On the blind side of an exoskeleton's joint drive, a 25 mm hole in the flat face of the case leaves the end of a turning shaft in view, and this part closes it against dust and fingers. Below that face the shaft's end lies at 1.5 mm and the rim of a bearing at 0.8 mm, and neither may be touched; above it the part may stand out by 2 mm at most, because clothing brushes past, and the face is flat for at least 60 mm across. It carries no load except a knock, lives indoors, and is needed 400 times a year.

Nothing here needs strength or a close fit, so a small PA12 disc will do. Printed in a batch, 400 a year need no tool of their own.

A spigot of 24.4 mm centres it in the 25 mm hole. It is only 0.4 mm deep, which by the drawing keeps it 0.4 mm off the bearing's rim and 1.1 mm off the shaft. Printed PA12 is only true to about 0.3 mm: a closer spigot, 24.8 mm across and 0.7 mm deep, could come out 25.1 mm across and not enter the hole, or 1 mm deep and meet the bearing's rim 0.2 mm too soon. This one is at worst 24.7 mm across and 0.7 mm deep, and clears both. At its shallowest, 0.1 mm, it hardly centres the plug, but set by eye the flange still covers the hole.

The flange is 36 mm across, so it laps the face by 5.5 mm all round. That is the glue area, and screws would only add heads to catch on. It is 1 mm thick, half of what is allowed, and its edge is bevelled so that cloth slides over.

The outside has a fine ring groove and a shallow dish in the middle. At least 1 mm of material remains under both. To keep that with so shallow a spigot, both are only 0.4 mm deep.

The part in build123d (millimetres):

```python
"""Pivot plug."""

import math
from build123d import *

PIVOT_HOLE = 25
PLUG_D = 36


def sin(angle):
    return math.sin(math.radians(angle))


def cos(angle):
    return math.cos(math.radians(angle))


def polar(radius, angle, about=(0, 0)):
    return about[0] + radius * cos(angle), about[1] + radius * sin(angle)


def heading(a, b):
    """Direction of the tangent from circle a to circle b, each (x, y, r); r < 0 turns right."""
    dx, dy = b[0] - a[0], b[1] - a[1]
    return math.degrees(math.atan2(dy, dx) + math.asin((a[2] - b[2]) / math.hypot(dx, dy)))


def touch(circle, direction):
    return polar(circle[2], direction - 90, circle)


def wrap(*circles):
    """Outline of tangents and arcs, anticlockwise round circles (x, y, r); r < 0 is hollow."""
    after = circles[1:] + circles[:1]
    ways = [heading(a, b) for a, b in zip(circles, after)]
    with BuildSketch() as sketch:
        with BuildLine():
            for k, (a, b) in enumerate(zip(circles, after)):
                turn = (ways[k] - ways[k - 1]) % math.copysign(360, a[2])
                if a[2]:
                    CenterArc(a[:2], abs(a[2]), ways[k - 1] - math.copysign(90, a[2]), turn)
                Line(touch(a, ways[k]), touch(b, ways[k]))
        make_face()
    return sketch.sketch


def spin(profile, mode=Mode.ADD):
    """Revolves a profile about z: corners (radius, z), or arcs about (radius, z, r) as in wrap."""
    revolve(Plane.XZ * wrap(*((*corner, 0)[:3] for corner in profile)), Axis.Z, mode=mode)


r = PIVOT_HOLE / 2 - 0.3  # printed PA12 is true to about 0.3, across the spigot and in its depth
with BuildPart() as plug:
    spin([(0, -0.4), (r, -0.4), (r, 0), (PLUG_D / 2, 0), (PLUG_D / 2 - 0.5, 1), (11, 1), (10.5, 0.6), (10, 1), (4, 1), (3.5, 0.6), (0, 0.6)])

result = plug.part
```
